When its lock is released, a prosthetic finger must swing open by itself through 90°. Design the spring at its knuckle. It may use a room 9.8 mm long along the knuckle axis, round a fixed bronze tube of 6.33 mm diameter. A moving link passes 5.0 mm from the axis, so only the ends may reach further out.

One end can rest on a fixed wall 5.1 mm behind the axis. The other can rest under a bridge of the finger, whose underside lies 5.8 mm above the axis when the finger is open. Closing carries the bridge forward and down. The torque must be at least 40 N mm open, to lift the finger and reset its lock, and at most 100 N mm shut. It must last 300,000 closings in the wet, with some oil. 450 a year.

There is torque to store in a ring barely 2 mm thick, so I choose a torsion spring of square wire. At 0.8 mm, a square section is 1.7 times as stiff as a round one in the same room.

The coil has a mean diameter of 7.9 mm, with a little over ten turns. Its outside stays 0.65 mm short of the moving link. Inside it measures 7.1 mm, which leaves the tube free as the coil tightens. Coil and wire together are about 9.5 mm long. One straight leg rests on the back wall, the other under the bridge, so closing winds the spring up.

It is fitted 115° wound, which gives about 49 N mm open and 87 N mm shut. The stress then is 6 × 87 / 0.8³ = 1,020 MPa, or about 1,140 at the inner edge. For 300,000 strokes that calls for 301 spring wire of at least 1,900 MPa. Life remains to be tested.

The program draws the spring as fitted in the open finger. Coiled to that shape, it would give no torque there. It must be made with the bridge's leg turned 115° further in the opening direction, which leaves about 9.9 turns of 8.2 mm mean diameter.

CAD program (CadQuery, mm):

```python
"""Return spring."""

import math
import cadquery as cq

FORK_X = -5.1
BRIDGE_Y = 5.8
WIRE = 0.8
COIL_R = 3.95
COIL_PITCH = 0.85
COILS = 10
WIRE_EDGE = 0.1
SPRING_FOOT = cq.Vector(FORK_X + WIRE / 2, -4, 0)
SPRING_ARM = cq.Vector(4.4, BRIDGE_Y - WIRE / 2, 0)


def polar(radius, angle):
    return cq.Vector(radius * math.cos(math.radians(angle)), radius * math.sin(math.radians(angle)), 0)


def heading(way):
    return math.degrees(math.atan2(way.y, way.x))


SPRING_LEGS = [math.sqrt(tip.Length**2 - COIL_R**2) for tip in (SPRING_FOOT, SPRING_ARM)]
COIL_START = heading(SPRING_FOOT) - math.degrees(math.atan2(SPRING_LEGS[0], COIL_R))
COIL_ANGLE = 360 * COILS + (COIL_START - heading(SPRING_ARM) - math.degrees(math.atan2(SPRING_LEGS[1], COIL_R))) % 360
COIL_RISE = cq.Vector(0, 0, COIL_PITCH * COIL_ANGLE / 720)


def make_return_spring():
    """Drawn as fitted in the open finger, 115 degrees wound; this is not its free shape. Closing the finger winds it tighter."""
    coil = cq.Wire.makeHelix(COIL_PITCH, 2 * COIL_RISE.z, COIL_R).moved(
        cq.Plane(COIL_RISE, polar(1, COIL_START), (0, 0, -1)).location
    )
    start, finish = coil.positionAt(0), coil.positionAt(1)
    section = cq.Sketch().rect(WIRE, WIRE).vertices().fillet(WIRE_EDGE)
    spring = (
        cq.Workplane(cq.Plane(start, polar(1, COIL_START), coil.tangentAt(0)))
        .placeSketch(section)
        .sweep(coil, isFrenet=True)
    )
    for end, tip in ((start, SPRING_FOOT + COIL_RISE), (finish, SPRING_ARM - COIL_RISE)):
        wire_end = spring.faces(cq.selectors.NearestToPointSelector(end.toTuple())).val()
        spring = spring.union(cq.Workplane(obj=cq.Solid.extrudeLinear(wire_end, tip - end)))
    return spring


result = make_return_spring()
```
